- Keeps two rows of bearing rollers from creeping out of a sliding foot. Datum: the M1.6 screw hole in the foot's end face.
- End face: 5.4 mm high, centred on the hole, reaching 1.8 mm to the front and 2.2 mm to the rear.
- A V groove in the top and one in the bottom, both 0.6 mm behind the hole. Their roots lie 1.84 mm from it in height. Each holds 1.5 mm rollers.
- The rollers' thin cages travel 2.8 mm above and below the hole, and must pass freely.
- Screw head: 2.8 mm across, 0.5 mm high.
- Another foot faces this one. That leaves 0.5 mm for the stopper's thickness.
- A creeping row pushes outward with at most 9 N in each groove.
- Greased, indoor. 40,000 a year.

This is a flat plate needed by the ten thousand, so it is pierced and blanked from hard strip in a small die, then blackened.

Height is the size that matters. At 5.3 mm the plate reaches 2.65 mm from the hole. That covers the grooves from their roots at 1.84 mm and so catches the end roller, while the cage at 2.8 mm passes over with 0.15 mm to spare. The width of 3.6 mm stays within the end face and spans both grooves.

Thickness is 0.2 mm, well inside the 0.5 mm allowed. A roller pushes about 1 mm beyond the screw head's edge: 9 N x 1 mm / (3.6 x 0.2² / 6) = 375 MPa. If only half the width works, it is 750 MPa. Soft sheet would bend at that, and spring steel doesn't.

The hole is 1.7 mm for the M1.6 screw. Either face may lie against the foot, but the long side must stand upright.

CAD program (FreeCAD, mm):

```python
"""Roller stopper."""

import FreeCAD as App
import Part
from FreeCAD import Vector

STOPPER_W, STOPPER_H, STOPPER_T, STOPPER_R, STOPPER_HOLE = 3.6, 5.3, 0.2, 0.3, 1.7  # meets the end roller; the cage passes over it

plate = Part.makeBox(STOPPER_W, STOPPER_H, STOPPER_T, Vector(-STOPPER_W / 2, -STOPPER_H / 2, 0))
corners = [e for e in plate.Edges if e.BoundBox.ZLength > STOPPER_T / 2]
plate = plate.makeFillet(STOPPER_R, corners)
hole = Part.makeCylinder(STOPPER_HOLE / 2, STOPPER_T + 2, Vector(0, 0, -1))
stopper = plate.cut(hole)

result = stopper
Part.show(result)
```
